An M5 socket-head screw, head 8.5 mm across, fastens an alternator rectifier to its bracket with 4.5 kN, and this part must carry that load past a plastic board, a live lug and a spacer into an earthed aluminium lug. It must also hold the four together before the screw is fitted. Along the screw's axis, with Z = 0 on the board's back, the board has a 9.6 mm recess, open at Z = -3, with its floor at -1.2. Ribs in it end at Z = -1.7 and are to be flattened by 0.2. Behind lies a bore of 8.3 mm, where the ribs leave a 7.9 circle. The earthed lug begins at Z = 11 with a 7.6 counterbore, floor at 15.5, and a 5.3 hole beyond. Salt air reaches the part; 200,000 are needed yearly.

Screw load, a tight length and a grip in aluminium all point to steel. C10C is soft enough to form cold, and the zinc plate resists salt.

The tube is 8 mm outside with a 5.3 bore for the screw. Its collar, 9.3 across and 0.8 thick, sits inside the recess. The screw's head bears almost wholly over the tube wall, so the thin collar is hardly bent.

From under the collar to the nose is 17 mm, ground, because this length sets how far the ribs are flattened: 0.2, with 0.3 left to the floor.

The nose is a 7.65 blank for a knurl that cuts into the 7.6 counterbore and holds the stack until the screw is in. Its end has a small chamfer to start the press. The ring left, 7.45 by 5.3, is 21.5 mm² and carries 209 MPa.

CAD program (FreeCAD, mm):

```python
"""Sleeve."""

import FreeCAD as App
import Part
from FreeCAD import Vector

SCREW_HOLE = 5.3                            # ISO 273 fine, for the alternator's ISO 4762 M5 screw, whose head bears on the sleeve
SOCKET_D, SOCKET_TO = 7.6, 15.5             # the sleeve stands on the floor of this counterbore in the negative lug
KNURL_OVER = 0.05                           # blanks for DIN 82 RAA 0.5 over their holes; the crests roll up 0.2 more
SLEEVE_D, NOSE_D, NOSE_FROM = 8, SOCKET_D + KNURL_OVER, 10.5
COLLAR_D, COLLAR_FROM, COLLAR_TO = 9.3, -2.3, -1.5
LEAD_IN = 0.2

points = [(SCREW_HOLE / 2, COLLAR_FROM), (COLLAR_D / 2, COLLAR_FROM), (COLLAR_D / 2, COLLAR_TO), (SLEEVE_D / 2, COLLAR_TO),
          (SLEEVE_D / 2, NOSE_FROM - 2 * LEAD_IN), (NOSE_D / 2, NOSE_FROM), (NOSE_D / 2, SOCKET_TO - LEAD_IN),
          ((NOSE_D - LEAD_IN) / 2, SOCKET_TO), (SCREW_HOLE / 2, SOCKET_TO)]
profile = Part.Face(Part.makePolygon([Vector(r, 0, z) for r, z in points + points[:1]]))

result = profile.revolve(Vector(0, 0, 0), Vector(0, 0, 1), 360)
Part.show(result)
```
